The back of a hydraulic knee damper shows through an opening in the leg's soft cover. Two plugged oil drillings there need protection from knocks, dirt and clothing.

Heights are from the damper's lower pivot, along its rod; sideways is from the middle. The anodised block is 40 mm wide at height 72 and narrows to 35 mm at 114. Its R6 rear corners start 14 mm from the middle and run out where the back leans forward. Cooling slots cut its sides to 16 mm from the middle and run out at the back. Its back is flat, 36 mm behind the rod's axis, up to height 85.2. It then bends through R20, which rounds a corner at 90, and leans forward to 22.5 mm behind the axis at height 116.5. Stay below that point: the thigh comes close when the knee is fully bent.

One drilling is 6 mm across at height 68, the other has a 7 mm spot face at 105.5; both are 9 mm to one side. An M3 hole, tapped 5.6 deep, is in the middle at 81.

It carries no load, but oil may reach 115 °C. 300 a year.

A thin skin that follows the block is enough. I sinter it in PA12: the bent shape needs no tool at 300 a year, and the material melts far above 115 °C.

The shield runs from height 62 to 114 and is 32 mm wide, so it covers both drillings, leaves the cooling slots open and stops short of the slope's upper end. Its inner face copies the block's back, including the R20 bend, which gives glue an even bed. Only the last 2 mm at each side stand off, by up to 0.3 mm, where the block's corners fall away. It is 1.3 mm thick on the flat part and slightly thinner on the slope.

A 3.4 mm hole at 81 takes an M3 screw. With a 6 mm screw, 4.7 mm reach into the block. The screw backs up the glue.

The upper corners are rounded to 14 mm and the lower ones to 5 mm. The large radius still leaves the upper spot face covered.

CAD program (CadQuery, mm):

```python
"""Damper shield."""

import cadquery as cq

BLOCK_HALF, BLOCK_BACK, BLOCK_TOP, BULGE_LOW = 20, -36, 122.5, 30
BLOCK_BEVEL = [(-16, BLOCK_TOP), (-22.5, BLOCK_TOP - 6)]  # room for the thigh at full bend
BLOCK_SIDE = [(0, BULGE_LOW), (0, BLOCK_TOP), *BLOCK_BEVEL, (BLOCK_BACK, 90), (BLOCK_BACK, BULGE_LOW)]
SHIELD_THICK, SHIELD_HALF, SHIELD_LOW, SHIELD_TOP = 1.3, 16, 62, 114
SHIELD_SCREW_AT, SHIELD_SCREW_D = (BLOCK_BACK, 0, 81), 3

block = (
    cq.Workplane("XZ")
    .polyline(BLOCK_SIDE)
    .close()
    .extrude(BLOCK_HALF, both=True)
    .edges(cq.selectors.NearestToPointSelector((BLOCK_BACK, 0, 90)))
    .fillet(20)
)

shield = (
    cq.Workplane("YZ", origin=(0, 0, (SHIELD_LOW + SHIELD_TOP) / 2))
    .rect(2 * SHIELD_HALF, SHIELD_TOP - SHIELD_LOW)
    .extrude(-40)
    .edges("|X").edges("<Z").fillet(5)
    .edges("|X").edges(">Z").fillet(14)
    .intersect(block.translate((-SHIELD_THICK, 0, 0)))
    .cut(block)
)

screw_hole = (
    cq.Workplane("YZ", origin=SHIELD_SCREW_AT)
    .circle((SHIELD_SCREW_D + 0.4) / 2)
    .extrude(-SHIELD_THICK)
)

result = shield.cut(screw_hole)
```
